To the left of a robot's upright post, a level arm carries a scanner clear of the cart; 300 a year, indoors. From the post's axis at arm height: the post is 63.5 mm in diameter, with a 25 mm hole in its side for the scanner's 5 mm cable. The scanner's flange seats 430 mm out, with a 56.9 mm spigot, 20 long, and four radial M3 threads 9 mm in from the seat, at top, bottom, front and rear. A 12.7 mm brace meets the arm's axis 135 mm out, coming from a point 33 mm further out, 141 forward and 234 down, and a 6.35 mm shelf, 64 wide, joins post and arm from behind with its top 5 mm above the axis. People lean on the outer end with up to 820 N before the robot tips.

The arm must take a spigot, hide a cable and join a round post, so it is a tube. I use 63.5 x 3 mm 6061: its 57.5 mm bore takes the 56.9 mm spigot with 0.3 mm all round, and it welds to the aluminium post.

Leaning on the end gives 820 N × 0.398 m = 326 N m at the post's side. That is 40 MPa in this tube, even if the brace carried nothing, against about 115 MPa for welded 6061.

The tube is sawn, then coped to the post's diameter. The cut begins 10 mm from the post's axis, which blunts the cope's thin tips so that they don't burn away in welding. A 12.9 mm hole in the lower front wall lets the brace in, so it locates itself. Four 3.4 mm holes, 9 mm from the end, match the flange's threads.

CAD program (FreeCAD, mm):

```python
"""Left crossbar arm, drawn in the robot's place: x to the right, y forward, z up, from the floor under the drive axle.
The post's axis stands at x = 0, y = -415, and the arm's axis lies at z = 617."""

import math
import FreeCAD as App
import Part
from FreeCAD import Vector

CLEAR = {3: 3.4, 4: 4.5, 5: 5.5, 6: 6.6, 8: 9, 10: 11}
TOP = 383
POST_D = 63.5
POST_WALL = 3
POST_Y = -415
POST_BORE = POST_D - 2 * POST_WALL
CROSSBAR_Z = 617
CROSSBAR_X = 430
CROSSBAR_EAR = 10
CROSSBAR_SCREW_X = 421
STRUT_D = 12.7
STRUT_FOOT = (168, -274)
STRUT_TOP_X = 135
X, Z = Vector(1, 0, 0), Vector(0, 0, 1)


def sin(a):
    return math.sin(math.radians(a))


def cos(a):
    return math.cos(math.radians(a))


FLANGE_ANGLES = range(0, 360, 90)


def strut_axis(side):
    """Foot of a strut on the post plate, and the way up to the crossbar's axis."""
    foot = Vector(side * STRUT_FOOT[0], STRUT_FOOT[1], TOP)
    return foot, Vector(side * STRUT_TOP_X, POST_Y, CROSSBAR_Z) - foot


def flange_screws(side):
    """Screw holes, each from the arm's axis out through the wall."""
    centre = Vector(side * CROSSBAR_SCREW_X, POST_Y, CROSSBAR_Z)
    return [Part.makeCylinder(CLEAR[3] / 2, POST_D, centre, Vector(0, cos(a), sin(a))) for a in FLANGE_ANGLES]


side = -1

foot, way = strut_axis(side)
start = Vector(side * CROSSBAR_EAR, POST_Y, CROSSBAR_Z)
length = CROSSBAR_X - CROSSBAR_EAR
arm = Part.makeCylinder(POST_D / 2, length, start, X * side)
arm = arm.cut(Part.makeCylinder(POST_BORE / 2, length, start, X * side))
arm = arm.cut(Part.makeCylinder(POST_D / 2, 2 * POST_D, Vector(0, POST_Y, CROSSBAR_Z - POST_D), Z))  # coped to the post
strut_end = foot + way - way * ((POST_D / 2 + 3) / way.Length)
arm = arm.cut(Part.makeCylinder((STRUT_D + 0.2) / 2, POST_D / 4, strut_end, way))
for screw in flange_screws(side):
    arm = arm.cut(screw)

result = arm.removeSplitter()
Part.show(result)
```
